On the outer side of a powered left knee brace, a horn on the lower bracket closes up to a shelf on the upper one each time the knee straightens. Skin and trousers must be kept out from the leg's side. Take the knee axis and the brackets' common leg-side face as datum. The upper bracket's tab is 32 mm wide, centred 20 mm in front of the axis, and runs from 46 to 89 mm above it; screw tips come through flush at 67 and 79 mm. The horn's tip reaches 58 mm from the axis. It starts about 50 degrees above straight forward and swings 110 degrees down as the knee bends. There are 3 mm between brackets and leg. The knee pad's elastic strap, 16 mm wide and 1.5 mm thick, is looped round tab and guard from 54 to 70 mm above the axis, and presses the guard to the tab. Otherwise the guard carries only the touch of the leg; 20 a year.

The guard has to stay with the upper bracket, since the horn moves past it. A pad of 32 by 25 mm lies on the tab and gives the glue its area, with a 4.5 mm hole round the lower screw tip.

From there a curved shield runs down in front of the knee, between radii of 36 and 62 mm. That is 4 mm beyond the horn's tip. It ends 65 degrees below straight forward, where the tip gets to about 60, so the horn's closing face stays covered at full bend.

The pad is 2 mm thick and the shield 1.5 mm. The difference is a 0.5 mm gap to the moving bracket, and the whole guard stands only 2 mm toward the leg. The leg's touch closes that gap, as about 0.03 N at the lower end bends the shield by 0.5 mm; the shield then slides lightly on the bracket's flat face. Over the pad the strap adds 1.5 mm, which makes 3.5 mm where there are only 3, so as drawn it presses into the leg. The pad's leg side must get a groove for it, 17 mm wide and 0.5 mm deep; that leaves 1.5 mm of pad, and 3 mm in all. The lower end has 8 mm corners, as it lies beside skin. PA12 printed from powder gives this thin stepped shape without a tool.

The model, in CadQuery:

```python
"""Left knee guard."""

import math
import cadquery as cq

LEFT = -1
OFFSET = 20  # from the knee axis forward to the middle of the tab
M4_CLEAR = 4.5
CHANNEL_SCREWS = (67, 79)
LINING_T = 2
SHELF_FROM = 46
SHELF_W = 32
GUARD_R, GUARD_TO, GUARD_GAP, GUARD_TOP = (36, 62), -65, 0.5, 72  # on the leg's side it covers the whole way of the horn's closing face


def polar(diameter, angle):
    a = math.radians(angle)
    return diameter / 2 * math.cos(a), diameter / 2 * math.sin(a)


def make_knee_guard(hand):
    """Keeps skin and clothing out from between horn and shelf. Its pad lies on the thigh bracket's tab, and the rest stands clear of the shank bracket."""
    inner, outer = GUARD_R
    back, front = OFFSET - SHELF_W / 2, OFFSET + SHELF_W / 2
    guard = (
        cq.Workplane("XY", origin=(0, 0, -LINING_T))
        .moveTo(*polar(2 * outer, GUARD_TO))
        .threePointArc((outer, 0), (front, math.sqrt(outer**2 - front**2)))
        .lineTo(front, GUARD_TOP)
        .lineTo(back, GUARD_TOP)
        .lineTo(back, math.sqrt(inner**2 - back**2))
        .threePointArc((inner, 0), polar(2 * inner, GUARD_TO))
        .close()
        .extrude(LINING_T - GUARD_GAP)
        .edges("|Z")
        .filter(lambda e: e.Center().y < 0)
        .fillet(8)
    )
    pad = (
        cq.Workplane("XY")
        .box(SHELF_W, GUARD_TOP - SHELF_FROM - 1, LINING_T, centered=(True, False, False))
        .translate((OFFSET, SHELF_FROM + 1, -LINING_T))
    )
    # room for the tip of the lower screw
    screw = cq.Workplane("XY").center(OFFSET, CHANNEL_SCREWS[0]).circle(M4_CLEAR / 2).extrude(LINING_T, both=True)
    guard = guard.union(pad).cut(screw)
    return guard.mirror("YZ") if hand < 0 else guard


result = make_knee_guard(LEFT)
```
